This is the body between a small servo's two covers, 300,000 a year. Datum: centre of the servo's base, x toward the output, z up. Every shaft is vertical at y = 0.

- Seams: z 4 and 27.7; outline 40.4×20 mm at the upper one. Four 2 mm screws pass at x ±17.8, y ±7.6.
- Motor, 17×20: x -9.65, face z 23.2, 5 mm boss, M1.6 holes at y ±5.5. Its 3.8 mm pinion ends at z 26.6.
- Potentiometer, 11 square, 5 high: x 10.2, top z 23.2, clamped from below by a 2×4.5 thread-forming screw at x 2.7. Its 3 mm shaft rises through the output shaft's 5 mm bearing, z 26.8 to 29.8, loaded 140 N sideways.
- Pin, 2 mm: x -0.8, 70 N at its foot; its 15.1 mm gear starts at z 25.2.
- Pin, 1.5 mm: x -9.95; its gear rests at z 30.85 and has an 8.5 mm recess below.
- Board, 16.4×17.2: x 7.4, top z 10.
- Lead grommet, neck 5.8×3, pinched to 2.6 high: +x wall, z 3.4.

One piece has to place five shafts, so I mould it in PA6-GF30, which is stiff and puts every seat in one tool. The outer walls have 0.5 degree of draft.

A 1.2 mm deck at z = 23.2 divides it, with motor, potentiometer and board below and gears above.

The bearing sits on a tower, hollow for the potentiometer's shaft and ribbed to three walls. At its neck, 140 N × 1.5 mm / 9.7 mm³ gives 22 MPa, low for this nylon.

The 1.5 mm pin stands almost over the motor's pinion, so it cannot reach the deck. A bridge with a 1 mm roof carries it, open on the side where the pinion meets its gear. The boss on the bridge rises into the upper gear's recess and gives the pin 2.55 mm of seat.

Both pin sockets are 0.015 mm tight. The large gear runs in a well 15.8 mm across. The board rests against four ledges, and the lower seam cuts through the grommet's notch.

The model, in CadQuery:

```python
"""Middle case."""

from math import radians, tan
import cadquery as cq

LENGTH, WIDTH, CORNER = 40.4, 20, 1.2  # at the upper seam, the widest place; for the standard chassis opening of 41 x 20.5
LOWER_SEAM = 4
UPPER_SEAM = 27.7
DRAFT = 0.5
TAPER = (UPPER_SEAM - LOWER_SEAM) * tan(radians(DRAFT))  # what the draft takes off a side at the lower seam
EDGE, BLEND, SEAM = 0.6, 0.3, 0.1
WALL = 1.2
COVER_WALL = 0.95
RIB = 1
ROOM_INSET = TAPER + COVER_WALL  # the inside of the wall at the lower seam
LIP, SLIP, PLAY, LEAD_IN = 0.8, 0.05, 0.1, 0.2  # the lip that enters the top cover; the play a side of a pilot, and of a plain seat
SCREW_X, SCREW_Y, SCREW_BOSS = 17.8, 7.6, 1.9
PILOT_D = 1.7
CLEARANCE_D = 2.2
OUTPUT_X = 10.2
STAGE_A = (0.3, 10, 49, 0.4)
STAGE_B = (0.3, 12, 49, 0.45)
STAGE_OUT = (0.4, 13, 42, 0.25)
TIP_ROOM = 0.3
FILM = 0.05
FACE_GAP = 0.4


def centres(stage):
    return stage[0] * (stage[1] + stage[2]) / 2


def wheel_of(stage):
    return stage[0], stage[2], -stage[3]


def tip_radius(module, teeth, shift):
    return module * (teeth / 2 + shift + 1)


MIDDLE_X = OUTPUT_X - centres(STAGE_OUT)
FAR_X = MIDDLE_X - centres(STAGE_B)
MOTOR_X = MIDDLE_X - centres(STAGE_A)
WELL_R = tip_radius(*wheel_of(STAGE_A)) + TIP_ROOM + SLIP
PASSAGE_R = WELL_R - LEAD_IN  # gear A goes straight down past the far pin's boss
DECK = 23.2
DECK_TOP = DECK + WALL
MIDDLE_PIN_D = 2
MIDDLE_PIN_Z = DECK
FAR_PIN_D = 1.5
FAR_PIN_Z = 28.3
SOCKET_WALL = 1.1
SOCKET_PRESS = 0.015
A_Z = 25.2
A_HUB = 1.3
B_Z = A_Z + A_HUB + FACE_GAP
B_RECESS = 4
BREAK = 0.15
BRIDGE_D, BRIDGE_ROOF, BRIDGE_TOP = 7, 26.9, 27.9
OUT_Z = 26.8
LOWER_BEARING = (5, 9, 3)  # MR95ZZ
TOWER_SLIP = 0.02
RING = 0.5
TOWER_D, TOWER_RIB_TOP = 7.4, OUT_Z - FACE_GAP
MOTOR_BOSS_D = 5
MOTOR_SCREW_D = 1.6
MOTOR_SCREW_Y = 5.5
POCKET_R, POCKET_DEPTH, POCKET_TIE = 8.7, 4.5, 5.5
POT_SIDE = 11
POT_HEIGHT = 5
POT_SHAFT = 3
POT_SEAT = 2.5
POT_PROUD = 0.2
POT_SCREW_X = OUTPUT_X - POT_SIDE / 2 - 2
BOARD_X = 7.4
BOARD_Z = 9
BOARD_THICK = 1
LEDGE_SPAN, LEDGE_Y = 11, 7.9
GROMMET_X = LENGTH / 2 - ROOM_INSET
GROMMET_Z = 3.4
NOTCH_WIDTH = 5.8
NOTCH_HEIGHT = 2.6
CORNERS = [(sx, sy) for sx in (-1, 1) for sy in (-1, 1)]
SCREWS = [(sx * SCREW_X, sy * SCREW_Y) for sx, sy in CORNERS]
LEDGES = [(BOARD_X + sx * LEDGE_SPAN / 2, sy) for sx, sy in CORNERS]


def level(z, x=0):
    return cq.Workplane("XY", origin=(x, 0, z))


def rounded(length, width, radius):
    return cq.Sketch().rect(length, width).vertices().fillet(radius).reset()


def case_outline(z, inset=0, boss=0):
    """The case's plan at height z, drawn in by inset, less four screw bosses of radius boss."""
    plan = rounded(LENGTH - 2 * inset, WIDTH - 2 * inset, max(CORNER - inset, BLEND))
    if boss:
        side = 2 * boss + WIDTH / 2
        plan = (
            plan.push([(sx * (SCREW_X + WIDTH / 4), sy * (SCREW_Y + WIDTH / 4)) for sx, sy in CORNERS])
            .face(rounded(side, side, boss), mode="s")
            .reset()
        )
    return level(z).placeSketch(plan)


def notch_outline():
    """The grommet's notch, which the lower seam divides."""
    return cq.Workplane("YZ", origin=(GROMMET_X - WALL, 0, GROMMET_Z)).placeSketch(rounded(NOTCH_WIDTH, NOTCH_HEIGHT, EDGE))


lip_inset, tower_top = COVER_WALL + SLIP, OUT_Z + LOWER_BEARING[2]
far_seat, middle_seat = B_Z + B_RECESS - FILM, A_Z - FILM

case = case_outline(UPPER_SEAM).extrude(LOWER_SEAM - UPPER_SEAM, taper=DRAFT)
case = case.faces("<Z or >Z").edges().chamfer(SEAM)

# The lip for the top cover, and the well for the gears
case = case.union(case_outline(UPPER_SEAM, lip_inset, SCREW_BOSS).extrude(LIP, taper=3))
case = case.cut(case_outline(UPPER_SEAM, lip_inset + LIP + SEAM).extrude(LIP))
case = case.cut(
    case_outline(UPPER_SEAM, lip_inset + LIP + SEAM, SCREW_BOSS + LEAD_IN).extrude(DECK_TOP - UPPER_SEAM, taper=DRAFT)
)

# Tower of the lower bearing, ribbed to three walls
rib_length = LENGTH / 2 - WALL - OUTPUT_X
tower = (
    cq.Sketch()
    .circle(TOWER_D / 2)
    .rect(RIB, WIDTH - 2 * WALL)
    .push([(rib_length / 2, 0)])
    .rect(rib_length, RIB)
    .reset()
    .clean()
)
case = case.union(level(DECK_TOP, OUTPUT_X).placeSketch(tower).extrude(TOWER_RIB_TOP - DECK_TOP, taper=DRAFT))
case = case.union(level(TOWER_RIB_TOP, OUTPUT_X).circle(LOWER_BEARING[0] / 2 + RING).extrude(OUT_Z - TOWER_RIB_TOP))
case = case.cut(level(UPPER_SEAM, MIDDLE_X).circle(WELL_R).extrude(DECK_TOP - UPPER_SEAM, taper=DRAFT))
case = case.union(
    level(OUT_Z, OUTPUT_X)
    .circle((LOWER_BEARING[0] - TOWER_SLIP) / 2)
    .extrude(LOWER_BEARING[2])
    .faces(">Z")
    .edges()
    .chamfer(LEAD_IN)
)

# Bridge over the motor pinion, open toward gear A, and the pin bosses
bridge = cq.Sketch().push([(MOTOR_X, 0)]).circle(BRIDGE_D / 2).push([(MIDDLE_X, 0)]).circle(WELL_R, mode="s").reset()
case = case.union(level(DECK_TOP).placeSketch(bridge).extrude(BRIDGE_TOP - DECK_TOP, taper=DRAFT))
far_boss = (
    cq.Sketch()
    .push([(FAR_X, 0)])
    .circle(FAR_PIN_D / 2 + SOCKET_WALL)
    .push([(MIDDLE_X, 0)])
    .circle(PASSAGE_R, mode="s")
    .reset()
)
case = case.union(level(BRIDGE_ROOF).placeSketch(far_boss).extrude(far_seat - BRIDGE_ROOF, taper=DRAFT))
case = case.union(level(DECK_TOP, MIDDLE_X).circle(MIDDLE_PIN_D / 2 + SOCKET_WALL).extrude(middle_seat - DECK_TOP, taper=2))

# The room for motor, potentiometer and board
case = case.cut(case_outline(LOWER_SEAM, ROOM_INSET, SCREW_BOSS).extrude(DECK - LOWER_SEAM, taper=DRAFT))
pocket = (  # wall of the motor pocket, tied to both sides
    level(DECK, MOTOR_X)
    .circle(POCKET_R + RIB)
    .extrude(-POCKET_DEPTH, taper=DRAFT)
    .union(level(DECK, MOTOR_X).rect(2 * (POCKET_TIE + RIB), WIDTH - WALL).extrude(-POCKET_DEPTH, taper=DRAFT))
    .cut(level(DECK, MOTOR_X).circle(POCKET_R).extrude(-POCKET_DEPTH, taper=-DRAFT))
    .cut(level(DECK, MOTOR_X + POCKET_TIE - LENGTH / 2).rect(LENGTH, LENGTH).extrude(-POCKET_DEPTH, taper=-DRAFT))
)
case = case.union(pocket)
case = case.union(  # with the pocket's wall, the floor that the middle pin stands on
    level(DECK, (MIDDLE_X + POT_SCREW_X) / 2)
    .rect(POT_SCREW_X - MIDDLE_X, MIDDLE_PIN_D + 2 * LEAD_IN)
    .extrude(-POT_SEAT, taper=DRAFT)
)
case = case.union(level(DECK, POT_SCREW_X).circle(SCREW_BOSS).extrude(POT_PROUD - POT_HEIGHT, taper=DRAFT))
seat = rounded(POT_SIDE + 2 * RIB, POT_SIDE + 2 * RIB, RIB).rect(POT_SIDE + 2 * PLAY, POT_SIDE + 2 * PLAY, mode="s")
case = case.union(level(DECK, OUTPUT_X).placeSketch(seat).extrude(-POT_SEAT))  # square seat of the potentiometer
case = case.union(  # ledges of the board
    level(DECK)
    .pushPoints([(x, side * (LEDGE_Y + WALL / 2)) for x, side in LEDGES])
    .rect(WALL, WALL + 2 * LEAD_IN)
    .extrude(BOARD_Z + BOARD_THICK - DECK, taper=DRAFT)
)

# Holes and the grommet's notch
case = case.cut(level(DECK, MOTOR_X).circle(MOTOR_BOSS_D / 2 + SLIP).extrude(BRIDGE_ROOF - DECK, taper=1))
case = case.cut(level(DECK, OUTPUT_X).circle(POT_SHAFT / 2 + LEAD_IN).extrude(tower_top - DECK, taper=DRAFT))
case = case.cut(
    level(DECK, MOTOR_X)
    .pushPoints([(0, -MOTOR_SCREW_Y), (0, MOTOR_SCREW_Y)])
    .circle(MOTOR_SCREW_D / 2 + PLAY)
    .extrude(WALL)
)
pot_screw = cq.Workplane(cq.Plane((POT_SCREW_X, 0, DECK - POT_HEIGHT + POT_PROUD), (1, 0, 0), (0, 0, -1)))
case = (
    case.copyWorkplane(pot_screw)
    .pushPoints([(0, 0)])
    .cskHole(PILOT_D, PILOT_D + 2 * LEAD_IN, 90, POT_HEIGHT - POT_PROUD)
)
for x, pin_d, floor, mouth in (
    (MIDDLE_X, MIDDLE_PIN_D, MIDDLE_PIN_Z, middle_seat),
    (FAR_X, FAR_PIN_D, FAR_PIN_Z, far_seat),
):
    socket_d = pin_d - SOCKET_PRESS
    case = case.copyWorkplane(level(mouth, x)).pushPoints([(0, 0)]).cskHole(socket_d, socket_d + 2 * BREAK, 90, mouth - floor)
case = case.cut(
    level(UPPER_SEAM).pushPoints(SCREWS).circle(CLEARANCE_D / 2 + TAPER).extrude(LOWER_SEAM - UPPER_SEAM, taper=DRAFT)
)
case = case.cut(notch_outline().extrude(3 * WALL))

result = case
```
